The open base of a gripper's 8 bar air cylinder needs a cap that a fitter can take out with screwdrivers, 500 a year. From the mounting face, which must stay flat against an adapter plate, the body has a 51.7 mm counterbore to 3.35 mm, then a 30° cone into a 51.35 mm seat for a 49 x 1.5 mm O-ring; a spiral ring 0.79 mm thick, with a 44.7 mm opening, sits in a groove from 1.1 mm and holds the cap in. Above it the piston comes down to 7.3 mm and its 7.9 mm screw head to 4.9 mm, and air enters through a 1.6 mm hole in the seat's wall, centred about 6.5 mm up.

Pressure pushes the cap outward with 0.8 × π/4 × 51.35² = 1,657 N, and the ring has to take it. A flange 51.62 mm across and 1.7 mm thick rests on the ring. A 43 mm boss passes through the ring's opening and stops 0.2 mm short of the mounting face.

The cap is turned from 6061-T6 bar and anodised. Inward, the flange meets the body's cone after 0.1 mm of float, so the ring can always enter its groove.

Once the ring is out, two screwdrivers catch a groove 1 mm deep round the boss. The land above the O-ring is 50.7 mm across; it keeps the ring in its gland and leaves a 0.3 mm gap for the incoming air. A 3 mm dish clears the piston's screw head by 1.6 mm.

The model, in OpenSCAD:

```openscad
// End cap. The origin is the middle of the boss's outer face, 0.2 mm inside the body's mounting face, and z points into the cylinder.

$fn = 192;

LEAD_IN = 0.3;
SEAL_LEAD = 30;  // degrees, on the steps that squeeze a seal as it goes in
COUNTERBORE_D = 51.7;  // takes the cap's flange, and ends in the cone that stops it
STOP_Z = 3.35;
RING_Z = 1.1;
CAP_Z = 0.2;
CAP_T = 6.1;
CAP_D = COUNTERBORE_D - 0.08;
RING_T = 0.79;
CAP_BOSS_D = 43;
CAP_BOSS_H = RING_Z + RING_T - CAP_Z;
CAP_ROOT_R = 0.5;
PRY_D = 41;  // two screwdrivers lever the cap out by a groove round its boss
CAP_FLANGE_T = 1.7;  // carries the pressure to the ring
CAP_FLOAT = 0.1;  // before the flange meets the body's cone, so that the ring always finds its groove
CAP_CONE_Z = STOP_Z + (COUNTERBORE_D - CAP_D) / 2 / tan(SEAL_LEAD) - CAP_FLOAT - CAP_Z;
CAP_SEAL_ID = 49;
CAP_CORD = 1.5;
CAP_GLAND_D = CAP_SEAL_ID;
CAP_GLAND_W = 2;
CAP_SEAL_Z = CAP_BOSS_H + CAP_FLANGE_T + CAP_GLAND_W / 2;
CAP_LAND_D = 50.7;  // keeps the seal in its gland, and lets the opening air by
CAP_DISH_D = 33;
CAP_DISH_DEPTH = 3;

// The length of a seal's lead-in over that step in radius.
function lead_length(step) = step / tan(SEAL_LEAD);

r = CAP_D / 2;
boss = CAP_BOSS_D / 2;
land = CAP_LAND_D / 2;
dish = CAP_DISH_D / 2;

module gland() {
    translate([CAP_GLAND_D / 2, CAP_SEAL_Z - CAP_GLAND_W / 2])
        offset(r = CAP_ROOT_R)
            offset(delta = -CAP_ROOT_R)
                square([2 * CAP_CORD, CAP_GLAND_W]);
}

module pry_groove() {
    reach = (CAP_BOSS_D - PRY_D) / 2 - CAP_ROOT_R;
    translate([boss, CAP_BOSS_H - CAP_ROOT_R])
        hull()
            for (x = [-reach, reach])
                translate([x, 0])
                    circle(r = CAP_ROOT_R);
}

rotate_extrude()
    difference() {
        polygon([
            [0, 0], [boss - LEAD_IN, 0], [boss, LEAD_IN], [boss, CAP_BOSS_H], [r, CAP_BOSS_H], [r, CAP_CONE_Z],
            [land, CAP_CONE_Z + lead_length(r - land)], [land, CAP_T - LEAD_IN], [land - LEAD_IN, CAP_T],
            [dish + CAP_DISH_DEPTH, CAP_T], [dish, CAP_T - CAP_DISH_DEPTH], [0, CAP_T - CAP_DISH_DEPTH]
        ]);
        // The seal's gland and the pry groove, both with round roots
        gland();
        pry_groove();
    }
```
